Two signal cables, each 8.8 mm thick, cross the cover of an outdoor transformer from end to end and must be tied down at least every 150 mm, clear of the hot plate and of standing rain. The cover is a painted 12 mm plate of S235; from its centre, the cables follow the line y = 90 mm between x = -1015 and 1015 mm, with a relief valve reaching to y = 54 mm on one side, bushing pads starting at y = 200 mm on the other, and a row of bolts at x = ±1102.5 mm beyond each end. Rain must still run across the cover, the cables' weight is the only load, and 200 pieces a year are needed.

One strip on edge does the work of fifteen separate clips. It is laser cut from 5 mm S235, the cover's own steel, so it can be welded on and painted with it.

- **Height:** 20 mm keeps the cables off the hot, wet plate.
- **Notches:** fifteen in the lower edge, 145 mm apart, meet the 150 mm limit and span 14 × 145 = 2030 mm. Each is 24 mm wide and 8 mm high. A cable tie passes through it and round the 12 mm of steel above, and rain drains through the same opening; an unbroken strip would dam the water along 2 m of cover.
- **Length:** 2074 mm leaves 22 mm beyond the middle of each end notch and stops short of the bolts.
- **Ends:** the upper corners are rounded to 8 mm, so the cables don't leave over a sharp corner.

The part in build123d (millimetres):

```python
"""Cable rail, drawn lying on its side: x runs along the cover from its centre, y is the height above the plate, and z = 0 is the cables' line."""

from build123d import *

TIE_RAIL_H, TIE_RAIL_T, TIE_RAIL_END, TIE_PITCH, TIE_NOTCH = 20, 5, 22, 145, (24, 8)
COVER_TIES = 15


def tie_xs(count):
    return [(k - (count - 1) / 2) * TIE_PITCH for k in range(count)]


ties = COVER_TIES

with BuildPart() as rail:
    with BuildSketch() as outline:
        Rectangle((ties - 1) * TIE_PITCH + 2 * TIE_RAIL_END, TIE_RAIL_H, align=(Align.CENTER, Align.MIN))
        fillet(outline.vertices().group_by(Axis.Y)[-1], 8)
        with Locations(*[(x, 0) for x in tie_xs(ties)]):
            SlotOverall(TIE_NOTCH[0], 2 * TIE_NOTCH[1], mode=Mode.SUBTRACT)
    extrude(amount=TIE_RAIL_T / 2, both=True)

result = rail.part
```
